Please design the upper liner of a 300 mm plasma etcher, 150 a year. It shields the chamber, grounds RF and conducts 500 W to its seat. Halogen plasma, 90 °C, 16 kg maximum.

Millimetres; origin: well axis at the lid's flat underside; x toward slit, depths downward.

- Lid: R280, O-ring AS568-388. Outside the ring, 1 bar presses down; vacuum below.
- Seat: depth 7, x -590 to 303, y ±320
- Cavity: R270; R165 at x -375 (pump); tangents
- Seat's O-ring and RF gasket: 2–14 outside cavity
- Pins: Ø10, R295, ±34°
- M6: (276.3, ±100.6), (205.8, ±216.9), (-150.1, ±264.6)
- M5: (-327.4, ±211.8), (-341.8, ±207.6)
- Showerhead: Ø455
- Slit: 336 wide, depth 75; blade sweep 14 high
- Sight beam: Ø25, 110° clockwise from above, depth 68
- Outside probe: Ø7.5, 106.3° anticlockwise, depth 55
- Lower liner: inside R260/R155, top 149
- Round wall to 110, then pump passage

Air above and vacuum below make the roof over the pump the loaded part. I put a 10 mm deck at 122 mm depth and leave the pocket behind it open to the air. Filling that pocket would add 25 kg.

The liner is one piece of 6061-T6, milled from plate, with the round faces turned. It has no weld seams to trap gas. Hard anodising resists the plasma; a masked 12 mm band on the flange stays bare for the O-ring and RF gasket.

The wall is 8 mm: thick enough to carry heat round the slot, light enough for 14 kg. Its 5 mm foot fillet clears the cavity by 2 mm.

The flange is 7 mm thick and the lid's groove 4 mm deep. A 22 mm cove keeps at least 4.3 mm of metal under the groove.

The slot is 336 x 20 mm, as low as the blade sensibly allows. The probe seat is blind. A 3.5 mm tongue laps 5 mm into the lower liner. Edges are rounded 1 mm or chamfered 0.5 mm so the oxide doesn't crack.

CAD program (build123d, mm):

```python
"""Liner, drawn upside down: z is the depth below the lid's underside."""

import math
from build123d import *

WELL_R, LOBE_R, LOBE_X = 255, 150, -375
HEIGHT, WALL, FOOT_R = 154, 8, 5
SIDE_ANGLE = math.degrees(math.asin((WELL_R - LOBE_R) / -LOBE_X))
TONGUE_W, TONGUE_H = 3.5, 6  # laps into the lower liner
EDGE_R = 1  # hard anodising cracks on sharp edges
OPENING_R, LIP_T, COVE_R = 229, 7, 22
DECK_Z, DECK_R = 122, 5
DECK_T, POCKET_R = 10, 20  # pocket behind the deck
FLANGE_T, LOBE_OUT, WELL_OUT, FRONT_OUT = 7, 49, 52, 44
STEP_ALONG, STEP_H, CORNER_R = 142, 8, 5
NOTCH_ANGLE, NOTCH_W, NOTCH_DEPTH, NOTCH_MOUTH, NOTCH_R = 34, 11, 18, 32, 3
SCREW_D, SCREW_OUT, SCREW_ALONG = 7, 41, 70  # M6 clearance, ISO 273 coarse
WELL_SCREWS = ((20, 39), (46.5, 44))  # angle, out
PAIR_D, PAIR_OUT, PAIR_ALONG = 5.5, 40, (255, 270)  # M5 clearance, ISO 273 medium
HOLE_CHAMFER = 0.5
SLOT_W, SLOT_H, SLOT_Z, SLOT_R = 336, 20, 75, 4  # as wide as the chamber's slit
PORT_D, PORT_ANGLE, PORT_Z = 32, 110, 68
PROBE_D, PROBE_Z = 8, 55
PROBE_DEPTH, DRILL_POINT = 3, 118  # blind
GROOVE_R, GROOVE_W, GROOVE_DEPTH, GROOVE_BREAK, GROOVE_ROOT_R = 241, 7.3, 4, 0.5, 0.5


def polar(radius, angle, z=0):
    return Vector(radius, 0, z).rotate(Axis.Z, angle)


def on_side(along, out, z=0):
    """A point by the near straight side."""
    return Vector(-along, -WELL_R - out, z).rotate(Axis.Z, -SIDE_ANGLE)


def both_sides(points):
    """The far half of the flange mirrors the near half."""
    return [Vector(p.X, side * p.Y) for side in (1, -1) for p in points]


SCREW_PLACES = both_sides([*(polar(WELL_R + out, -angle) for angle, out in WELL_SCREWS), on_side(SCREW_ALONG, SCREW_OUT)])
PAIR_PLACES = both_sides([on_side(along, PAIR_OUT) for along in PAIR_ALONG])
FLANGE_R, FRONT_X, REAR_X = WELL_R + WELL_OUT, WELL_R + FRONT_OUT, LOBE_X - LOBE_R - LOBE_OUT
STEP_ROOT, STEP_TIP = on_side(STEP_ALONG + STEP_H, LOBE_OUT), on_side(STEP_ALONG, LOBE_OUT + STEP_H)
ARC_END = math.degrees(math.atan2(STEP_TIP.Y, STEP_TIP.X) + math.acos(FLANGE_R / STEP_TIP.length))
PORT = Plane(polar(WELL_R + 2 * WALL, PORT_ANGLE, PORT_Z), z_dir=polar(1, PORT_ANGLE))
PROBE = Plane(on_side(0, WALL, PROBE_Z), z_dir=on_side(0, 0))


def teardrop(out):
    """The wall's inner outline, moved outward by out."""
    well, lobe = on_side(0, out), Vector(LOBE_X, 0) + polar(LOBE_R + out, -90 - SIDE_ANGLE)
    with BuildSketch() as outline:
        with BuildLine():
            ThreePointArc(well, (WELL_R + out, 0), (well.X, -well.Y))
            ThreePointArc(lobe, (LOBE_X - LOBE_R - out, 0), (lobe.X, -lobe.Y))
            mirror(Line(well, lobe), Plane.XZ)
        make_face()
    return outline.sketch


def flange_outline():
    """Steps out toward the well, and is flatter between the notches, where the slit valve stands."""
    lobe = Vector(LOBE_X, 0) + polar(LOBE_R + LOBE_OUT, -90 - SIDE_ANGLE)
    with BuildSketch() as outline:
        with BuildLine():
            ThreePointArc(polar(FLANGE_R, -NOTCH_ANGLE), (FRONT_X, 0), polar(FLANGE_R, NOTCH_ANGLE))
            ThreePointArc(lobe, (REAR_X, 0), (lobe.X, -lobe.Y))
            mirror(CenterArc((0, 0), FLANGE_R, ARC_END, -NOTCH_ANGLE - ARC_END), Plane.XZ)
            mirror(Polyline(polar(FLANGE_R, ARC_END), STEP_TIP, STEP_ROOT, lobe), Plane.XZ)
        make_face()
        fillet(outline.vertices().filter_by_position(Axis.X, STEP_ROOT.X - 1, STEP_TIP.X + 1), CORNER_R)
        with PolarLocations(FLANGE_R, 2, -NOTCH_ANGLE, 2 * NOTCH_ANGLE, endpoint=True):
            SlotOverall(2 * NOTCH_DEPTH, NOTCH_W, mode=Mode.SUBTRACT)
            RegularPolygon(NOTCH_MOUTH / 2, 4, mode=Mode.SUBTRACT)
        fillet([v for v in outline.vertices() if v.X > 0 and Vector(v).length > FLANGE_R - (NOTCH_MOUTH - NOTCH_W) / 2], NOTCH_R)
    return outline.sketch


def pocket_outline():
    """The lobe, less the wall of the well."""
    with BuildSketch() as outline:
        add(teardrop(0))
        Circle(WELL_R + WALL, mode=Mode.SUBTRACT)
        fillet(outline.vertices().group_by(Axis.X)[-1], POCKET_R)
    return outline.sketch


def edges_at(builder, z):
    return builder.edges().filter_by(Plane.XY).filter_by_position(Axis.Z, z - 0.01, z + 0.01)


def at_radius(edge, radius):
    return abs(math.hypot(edge.center().X, edge.center().Y) - radius) < 0.01


with BuildPart() as liner:
    # Flange, wall and tongue
    extrude(flange_outline(), FLANGE_T)
    fillet(edges_at(liner, FLANGE_T), EDGE_R)
    extrude(teardrop(WALL), HEIGHT - TONGUE_H)
    fillet(liner.edges(Select.NEW), FOOT_R)
    fillet(edges_at(liner, HEIGHT - TONGUE_H), EDGE_R)
    extrude(teardrop(TONGUE_W), HEIGHT)

    # Well, cove and lip
    with BuildSketch(Plane.XZ.rotated((0, 0, 180))) as well:
        Polygon((0, 0), (OPENING_R, 0), (OPENING_R, LIP_T), (WELL_R, LIP_T), (WELL_R, HEIGHT), (0, HEIGHT), align=None)
        fillet(well.vertices().sort_by_distance((WELL_R, LIP_T))[0], COVE_R)
    revolve(axis=Axis.Z, mode=Mode.SUBTRACT)
    fillet([e for e in edges_at(liner, LIP_T) if at_radius(e, OPENING_R)], EDGE_R)

    # Recess down to the deck
    with BuildPart(mode=Mode.SUBTRACT) as recess:
        extrude(Pos(Z=DECK_Z) * teardrop(0), HEIGHT)
        fillet(edges_at(recess, DECK_Z), DECK_R)
    fillet(edges_at(liner, HEIGHT), EDGE_R)
    deck_edges = liner.edges().filter_by_position(Axis.Z, DECK_Z - 1, DECK_Z + DECK_R)
    fillet([e for e in deck_edges if at_radius(e, WELL_R)], EDGE_R)

    # Pocket and seal groove in the back
    extrude(pocket_outline(), DECK_Z - DECK_T, mode=Mode.SUBTRACT)
    fillet(edges_at(liner, DECK_Z - DECK_T), DECK_R)
    fillet(edges_at(liner, 0), EDGE_R)
    with BuildSketch():
        Circle(GROOVE_R + GROOVE_W)
        Circle(GROOVE_R, mode=Mode.SUBTRACT)
    extrude(amount=GROOVE_DEPTH, mode=Mode.SUBTRACT)
    chamfer([e for e in edges_at(liner, 0) if at_radius(e, GROOVE_R) or at_radius(e, GROOVE_R + GROOVE_W)], GROOVE_BREAK)
    fillet(edges_at(liner, GROOVE_DEPTH), GROOVE_ROOT_R)

    # Wafer slot, sight port and probe seat
    with BuildSketch(Plane.YZ), Locations((0, SLOT_Z)):
        RectangleRounded(SLOT_W, SLOT_H, SLOT_R)
    extrude(amount=FLANGE_R, mode=Mode.SUBTRACT)
    fillet(liner.edges(Select.NEW), EDGE_R)
    with Locations(PORT):
        Hole(PORT_D / 2, 3 * WALL)
    fillet(liner.edges(Select.NEW), EDGE_R)
    with Locations(PROBE):
        CounterSinkHole(PROBE_D / 2, PROBE_D / 2 + HOLE_CHAMFER, PROBE_DEPTH, 90)
    with Locations(Plane(on_side(0, WALL - PROBE_DEPTH, PROBE_Z), z_dir=-PROBE.z_dir)):
        Cone(PROBE_D / 2, 0, PROBE_D / 2 / math.tan(math.radians(DRILL_POINT / 2)), align=None, mode=Mode.SUBTRACT)

    # Flange holes, chamfered on both faces
    for d, places in ((SCREW_D, SCREW_PLACES), (PAIR_D, PAIR_PLACES)):
        with Locations(*places), Locations(Pos(Z=FLANGE_T), Rot(X=180)):
            CounterSinkHole(d / 2, d / 2 + HOLE_CHAMFER, FLANGE_T, 90)

result = liner.part
```
